A pneumatic rod seal sits in an open seat in the top of a cylinder head. Something has to keep it there when the pressure comes on. Datum: the rod's axis.

- Rod: 12 mm, sliding; it must not be touched.
- Seal: 18 mm outside, pushed upwards by 6 bar.
- Above lies a spacer with a pressed bush, 16 mm outside, flush with its lower face. The bush should not be able to creep down.
- Head and spacer are both 82.5 x 76 mm with 8 mm corners, and are clamped together by four M6 screws at x ±32, y ±29. Two upright grooves, 1 mm in radius and 0.5 mm deep, run up each of their long sides at x ±25.5.
- Two 4 mm pins at (20, 30) and (-20, -30) run from head to spacer and align them.
- Height available: 4 mm.
- 500 a year.

The load is small: 141 mm² of seal at 6 bar pushes with 85 N. A flat plate clamped between head and spacer carries that without any fastening of its own, so I laser-cut it from 3 mm 6061-T6 sheet.

The centre hole decides whether it works. At 13.2 mm it clears the rod by 0.6 mm all round and still covers 2.4 mm of the seal's rim. It also covers the lower end of the 16 mm bush.

The pins must align head and spacer directly, so their holes here are 4.4 mm and don't take part. The screws get 6.6 mm holes. The outline follows the neighbours, with two small notches in each long edge, so nothing projects from the stack.

CAD program (FreeCAD, mm):

```python
"""Seal plate. Keeps the rod seal in its seat."""

import FreeCAD as App
import Part
from FreeCAD import Vector

WIDTH, DEPTH, CORNER_R = 82.5, 76, 8
PLATE_T = 3
GROOVE_X, GROOVE_R, GROOVE_DEEP = 25.5, 1, 0.5
TIE_PITCH = (64, 58)
TIE_CLEAR = 6.6
DOWEL_CLEAR = 4.4
STACK_DOWELS = [(20, 30), (-20, -30)]
PLATE_HOLE = 13.2


def groove_places():
    return [(sx * GROOVE_X, sy * (DEPTH / 2 + GROOVE_R - GROOVE_DEEP)) for sx in (-1, 1) for sy in (-1, 1)]


def tie_places():
    return [(sx * TIE_PITCH[0] / 2, sy * TIE_PITCH[1] / 2) for sx in (-1, 1) for sy in (-1, 1)]


def cutters(places, radius):
    return [Part.makeCylinder(radius, PLATE_T + 2, Vector(x, y, -1)) for x, y in places]


plate = Part.makeBox(WIDTH, DEPTH, PLATE_T, Vector(-WIDTH / 2, -DEPTH / 2, 0))
plate = plate.makeFillet(CORNER_R, [e for e in plate.Edges if e.BoundBox.ZLength > PLATE_T / 2])

plate = plate.cut(
    cutters(groove_places(), GROOVE_R)
    + cutters(tie_places(), TIE_CLEAR / 2)
    + cutters(STACK_DOWELS, DOWEL_CLEAR / 2)
    + cutters([(0, 0)], PLATE_HOLE / 2)
)

result = plate
Part.show(result)
```
